- Left half of a pull-out cabinet tray of adjustable width. It guides the right half along x and keeps in goods 50 mm high.
- Datum: x from its closed left side, y back from its front, z up from the slides' top faces.
- Below: two slides along y, 27 mm wide, at x = 22 and 260, with 4.3 mm holes at y = 32, 192 and 352. Tubular rivets, 4 mm, hold them from above; their flanges are 6 mm across and 0.5 mm thick.
- Right half, bare (its coat adds 0.07 mm a face): floor underside z = 1.8; walls y = 1.2 and 418.8; rim tops z = 59.5. Its lips' free faces are at y = 18.8 and 401.2, down to z = 55.5. Ears reach z = 47.5; their stop edges are 22 mm from its leading end.
- Keep 40 mm of it engaged under a 100 N pull.
- Its slide seats come as near as x = 280.2.
- Load 75 N, spread over 309 x 420 mm at the narrowest.
- Damp kitchen; 100,000 a year.

This half has to be a sleeve as well as a tray, so I fold it from one sheet: DC01 steel, 0.6 mm, blanked, folded, tacked at the corners and powder coated. Between the slides a plain strip of floor sees about 70 MPa.

Front and rear walls turn in to 20 mm rims and down to 14 mm lips. That leaves 0.6 mm bare play at the right half's walls, rims and lips, and the lips cover its ears. The side wall ends in a rolled edge.

The floor stops at x = 280, clear of the other slide's seats. Rivet seats embossed 0.7 mm deep take 0.5 mm flanges below the sliding floor.

A 4 mm wide tongue in each lip is bent in after nesting. It passes 1.8 mm under the shallow lip and catches the ear with 43 mm engaged. Its 2 mm inside radius limits strain in the cured coat to 13 %. At 100 N the tongues work past yield, so they need a test. A second pair stays flat.

The model, in CadQuery:

```python
"""Outer half. Once the halves are nested, one tongue in each lip is bent in over a round anvil that is reached up behind the lip."""

import cadquery as cq
import math

DEPTH = 420
HEIGHT = 60
T, R = 0.6, 1  # sheet, inside radius
FOLD = R + T  # what a square bend takes of each leg
SIDE_H, HEM_R, HEM_LEG = 60.5, 1.75, 2  # side wall with its rolled edge
RIM, RIM_X = 20, 2 * HEM_R + 3 * T  # the rims start beside the rolled edge
NOTCH = 2.5  # front and rear walls are cut down at the ends of the rolled edge
LAP, LAP_DROP, SEAM = 8, 7, 0.1  # corner flanges, inside the side wall
TACK_H, TACK_DROP = 4, 9.5  # nib at each end of the side wall, drawn unmelted and 0.1 clear of the corner flange; the tack weld melts it across the seam
CORNER = T + SEAM + FOLD  # relief where floor and walls meet
OUTER_LIP = 14
LIP_R = 2
TONGUE_L, TONGUE_W, TONGUE_CUT, TONGUE_DROP = 10, 4, 1.2, 9
TONGUE_R = 2  # wide enough for the cured powder coat: 13 % strain
STOP_X, SPARE_X = 261, 221  # roots of the pushed-in tongues, which are the width stops, and of the flat ones
SLOT_L, SLOT_W, SLOT_X, COLUMN_PITCH, ROW_PITCH = 70, 5, 97, 108, 51
COLUMNS, ROWS = 2, 7
SLOT_PLACES = [(SLOT_X + i * COLUMN_PITCH, (j - (ROWS - 1) / 2) * ROW_PITCH) for i in range(COLUMNS) for j in range(ROWS)]
SIDE_SLIDE_X, MIDDLE_SLIDE_X = 22, 260
RIVET_Y = (32, 192, 352)  # from the front, on the slide's 32 mm grid
RIVET_WALL = 0.5
SEAT_D, SEAT_H = 10, RIVET_WALL + 0.2  # embossed seats keep the flanges under the sliding floor and bring the slides level
SEAT_HOLE = 4.5  # coated, it takes up 0.3 of pitch error against the slide's holes
SEAT_PLACES = [(x, y - DEPTH / 2) for x in (SIDE_SLIDE_X, MIDDLE_SLIDE_X) for y in RIVET_Y]
OUTER_W = 280
LAP_RUN = [(90, R), LAP - FOLD]
TONGUE_RUN = [(-90, TONGUE_R)]
WALL_RUN = [DEPTH / 2 - FOLD, (90, R), HEIGHT - 2 * FOLD, (90, R), RIM - 2 * FOLD, (90, R)]
SIDE_RUN = [CORNER - FOLD, (-90, R), SIDE_H - FOLD - HEM_R - T, (-180, HEM_R), HEM_LEG]


def folded(workplane, start, heading, run, t):
    """A sheet's section, from a point of its middle line; a positive angle turns left."""
    (x, y), way = start, math.radians(heading)
    left, right = [], []

    def add_points():
        dx, dy = -math.sin(way) * t / 2, math.cos(way) * t / 2
        left.append((x + dx, y + dy))
        right.append((x - dx, y - dy))

    add_points()
    for step in run:
        if isinstance(step, tuple):
            turn = math.radians(step[0])
            chord = 2 * (step[1] + t / 2) * math.sin(abs(turn) / 4)
        else:
            turn, chord = 0, step / 2
        for _ in range(2):  # middle and end of the step
            x += chord * math.cos(way + turn / 4)
            y += chord * math.sin(way + turn / 4)
            way += turn / 2
            add_points()

    outline = workplane.moveTo(*right[0])
    for side, steps in ((left, run), (right[::-1], run[::-1])):  # out on the left, back on the right
        outline = outline.lineTo(*side[0])
        for i, step in enumerate(steps):
            middle, end = side[2 * i + 1], side[2 * i + 2]
            if isinstance(step, tuple):
                outline = outline.threePointArc(middle, end)
            else:
                outline = outline.lineTo(*end)
    return outline.close()


def tongue(workplane, length, width):
    """Outline of a round-ended tongue, from its root at the origin toward -x."""
    straight = length - width / 2
    return (
        workplane.moveTo(0, width / 2)
        .lineTo(-straight, width / 2)
        .threePointArc((-length, 0), (-straight, -width / 2))
        .lineTo(0, -width / 2)
        .close()
    )


def tray_half():
    """Side wall at x = 0, open toward +x, mid-depth on y = 0, the floor's underside on z = 0.
    The brief's y is 210 more, its z 0.7 more."""
    # floor, front and rear walls, rims
    tray = (
        folded(cq.Workplane("YZ", origin=(CORNER, 0, 0)), (0, T / 2), 0, WALL_RUN, T)
        .extrude(OUTER_W - CORNER)
        .mirror("XZ", union=True)
    )
    tray = tray.cut(cq.Workplane(origin=(0, 0, HEIGHT)).box(2 * RIM_X, DEPTH, 2 * NOTCH))

    lip = (
        cq.Workplane("XZ", origin=(RIM_X, RIM - DEPTH / 2, HEIGHT - OUTER_LIP))
        .rect(OUTER_W - RIM_X, OUTER_LIP - FOLD, centered=False)
        .extrude(T)
        .edges("|Y and <Z")
        .fillet(LIP_R)
    )
    tray = tray.union(lip).union(lip.mirror("XZ"))

    # side wall with its rolled edge
    side = folded(cq.Workplane("XZ"), (CORNER, T / 2), 180, SIDE_RUN, T).extrude(DEPTH / 2 - T - SEAM, both=True)
    tray = tray.union(side)

    # corner reliefs
    tray = tray.cut(cq.Workplane().rarray(1, DEPTH, 1, 2).box(2 * CORNER, 2 * CORNER, 2 * CORNER))

    # corner flanges
    flange = folded(
        cq.Workplane(origin=(0, 0, CORNER)), (CORNER, DEPTH / 2 - T / 2), 180, LAP_RUN, T
    ).extrude(HEIGHT - LAP_DROP - CORNER)
    tray = tray.union(flange).union(flange.mirror("XZ"))

    # tack welds
    tacks = (
        cq.Workplane("YZ", origin=(0, 0, HEIGHT - TACK_DROP))
        .rect(DEPTH, TACK_H)
        .extrude(T)
        .edges("|X")
        .fillet(T / 2)
    )
    tray = tray.union(tacks)

    tray = tray.cut(cq.Workplane().pushPoints(SLOT_PLACES).slot2D(SLOT_L, SLOT_W).extrude(T))

    # rivet seats
    cone = cq.Solid.makeCone(SEAT_D / 2, SEAT_D / 2 + SEAT_H, SEAT_H, pnt=cq.Vector(0, 0, -SEAT_H))
    seats = cq.Workplane().pushPoints(SEAT_PLACES).eachpoint(lambda loc: cone.moved(loc))
    tray = tray.union(seats).cut(seats.translate((0, 0, T)))
    return tray.cut(cq.Workplane().pushPoints(SEAT_PLACES).circle(SEAT_HOLE / 2).extrude(SEAT_H + T, both=True))


closed = True

lip_y, z = DEPTH / 2 - RIM, HEIGHT - TONGUE_DROP
outer = tray_half()
for root in (SPARE_X, STOP_X):  # U cuts round the tongues
    u_cut = tongue(
        cq.Workplane("XZ", origin=(root, 0, z)), TONGUE_L + TONGUE_CUT, TONGUE_W + 2 * TONGUE_CUT
    ).extrude(lip_y + T, both=True)
    if root == SPARE_X or not closed:
        u_cut = u_cut.cut(
            tongue(cq.Workplane("XZ", origin=(root, 0, z)), TONGUE_L, TONGUE_W).extrude(lip_y + T, both=True)
        )
    outer = outer.cut(u_cut)
if closed:
    bend = folded(
        cq.Workplane(origin=(0, 0, z)), (STOP_X, lip_y + T / 2), 180, TONGUE_RUN, T
    ).extrude(TONGUE_W / 2, both=True)
    tip_plane = cq.Plane(
        origin=(STOP_X - TONGUE_R - T, lip_y + T + TONGUE_R, z), xDir=(0, -1, 0), normal=(1, 0, 0)
    )
    tip = tongue(
        cq.Workplane(tip_plane), TONGUE_L - math.radians(90) * (TONGUE_R + T / 2), TONGUE_W
    ).extrude(T)
    stop = bend.union(tip)
    outer = outer.union(stop).union(stop.mirror("XZ"))

result = outer
```
